Two of these plates, side by side, form the bar on which a book scanner's camera moves 250 mm down from its top setting. Positions are (forward of the straight rear edge, above the foot) in mm, at the top setting. The guide gap is 19 wide. Rollers of 24 diameter touch the rear edge at heights 101 and 528; fixed keys, 7.5 wide and 9 high, cross at (44, 398) and (44, 514) and end the travel. A clamp grips the sides from 3 to 27 forward. A spring lifts the rear edge with 25 N at 370. Under the foot, a brace takes a 30 long tab at 61 forward and an M6 screw at 101. A camera plate stands at 152 forward, with a 10 high tab at 62 and a screw at 43. Handle bolts pass at (107, 334), (113, 148) and (65, 235). A 10 N camera hangs 210 forward. No opening may admit a finger. Make 40 a year.

Guide gap and rollers set most of this shape. Two layers of 9 mm plywood make 18 mm, which runs in the 19 mm gap with play for the glue line. Laser cutting gives a straight rear edge for the rollers and all openings in one pass.

The upper roller ends up 528 + 250 = 778 mm above the foot, so the plate is 801 mm high and its 20 mm corner radius starts at 781. The key slot is 7.9 mm wide, which leaves 0.4 mm of play and keeps fingers out. Its length is the keys' 116 mm pitch, one key's 9 mm and the travel: 375 mm, so its ends are the stops. It leaves 40 mm behind it for the clamp.

The bar is 99 mm wide; only the lowest 76 mm reach forward to the camera plate. Two rounded lugs carry the forward handle bolts. T-shaped slots hold nuts for the brace, the camera plate and the spring. A small 16 x 7 mm slot sits in the foot.

The part in build123d (millimetres):

```python
"""Column. One of two glued layers. x runs forward and y up, from the scanner's origin: the rear edge lies at x = -211 and the foot at y = 814."""

from build123d import *

T = 9  # beech-faced plywood, left bare; T is the sheet as measured, and the slots follow it
LEAD_IN = 1
M6_HOLE = 6.6
NUT_L, NUT_W, NUT_H = 16, 10, 5  # M6 slot nut
NUT_AT, T_DEPTH, T_WIDE, NUT_PLAY = 11, 23, 6.3, 0.3  # T-slot: to the nut, to its end, its width, and the nut's play
NIB_L = 2  # a crush rib at each end of the pocket keeps the nut until its screw comes
BITE = 0.1  # how far each crush rib overlaps the nut
BOOM_FRONT = -112
ROLLER_X = -223
ROLLER_D = 24
KEY_X = -167
KEY_ZS = (1212, 1328)
KEY_W = 7.5
KEY_PLAY = 0.4
LIFT = 250
COLUMN_BACK, COLUMN_LOW, COLUMN_TOP = ROLLER_X + ROLLER_D / 2, 814, 1615
FOOT_TOP, FOOT_TAB, FOOT_TAB_X, FOOT_SCREW = 890, 30, -150, -110
FOOT_SLOT, FOOT_SLOT_AT, MOUNT_TAB, MOUNT_TAB_Z = 16, (-127, 882), 10, 876
HANDLE_BOLTS, HANDLE_SCREW, LUG_R = ((-104, 1148), (-98, 962)), (-146, 1049), 12
ANCHOR_Z = 1184
CLIP_W = 7
MOUNT_X = -59  # back of the camera plate
MOUNT_SCREW = 857


def mirrored(edge):
    """A whole outline from its right half, given upward."""
    return [*edge, *((-u, v) for u, v in reversed(edge))]


FOOT_TS = [(FOOT_SCREW, COLUMN_LOW, 90), (MOUNT_X, MOUNT_SCREW, 180)]
ANCHOR_TS = [(COLUMN_BACK, ANCHOR_Z, 0)]


def t_slots(places, nut=NUT_L):
    """Cuts T-slots for M6 screws and their slot nuts into the sketch at hand. In two layers the nut lies across them, and its pocket is NUT_W wide."""
    side, end, middle = (nut + NUT_PLAY) / 2, NUT_AT + NUT_H + NUT_PLAY, NUT_AT + NUT_H / 2
    half = [(NUT_AT, side), (middle - NIB_L / 2, side), (middle, nut / 2 - BITE), (middle + NIB_L / 2, side), (end, side)]
    with Locations(*(Location((u, v, 0), angle) for u, v, angle in places)):
        Rectangle(2 * T_DEPTH, T_WIDE, mode=Mode.SUBTRACT)
        Polygon(*((u, -v) for u, v in half), *reversed(half), align=None, mode=Mode.SUBTRACT)


def tabs(places, w, h):
    """Adds tabs, each half inside its plate, with a lead-in."""
    u, v = w / 2, h / 2
    with Locations(*places):
        Polygon(*mirrored([(u - LEAD_IN, -v), (u, LEAD_IN - v), (u, v - LEAD_IN), (u - LEAD_IN, v)]), align=None)


def holes(places, d=M6_HOLE):
    with Locations(*places):
        Circle(d / 2, mode=Mode.SUBTRACT)


def span(u0, u1, v0, v1, mode=Mode.ADD):
    with Locations((u0, v0)):
        Rectangle(u1 - u0, v1 - v0, align=Align.MIN, mode=mode)


def corners(sketch, points):
    return [sketch.vertices().sort_by_distance((*p, 0))[0] for p in points]


with BuildPart() as column:
    with BuildSketch() as s:
        span(COLUMN_BACK, BOOM_FRONT, COLUMN_LOW, COLUMN_TOP)
        fillet(corners(s, [(COLUMN_BACK, COLUMN_TOP), (BOOM_FRONT, COLUMN_TOP), (COLUMN_BACK, COLUMN_LOW)]), 20)
        span(BOOM_FRONT, MOUNT_X, COLUMN_LOW, FOOT_TOP)
        for x, z in HANDLE_BOLTS:
            with Locations((x - LUG_R, z)):
                SlotCenterToCenter(2 * LUG_R, 2 * LUG_R)
        tabs([(FOOT_TAB_X, COLUMN_LOW)], FOOT_TAB, 2 * T)
        tabs([(MOUNT_X, MOUNT_TAB_Z)], 2 * T, MOUNT_TAB)
        with Locations(FOOT_SLOT_AT):
            SlotOverall(FOOT_SLOT, CLIP_W, mode=Mode.SUBTRACT)
        half = (KEY_W + KEY_PLAY) / 2
        span(KEY_X - half, KEY_X + half, KEY_ZS[0] - T / 2, KEY_ZS[1] + T / 2 + LIFT, Mode.SUBTRACT)  # its ends are the stops
        holes([*HANDLE_BOLTS, HANDLE_SCREW])
        t_slots(FOOT_TS + ANCHOR_TS, NUT_W)
    extrude(amount=T)

result = column.part
```
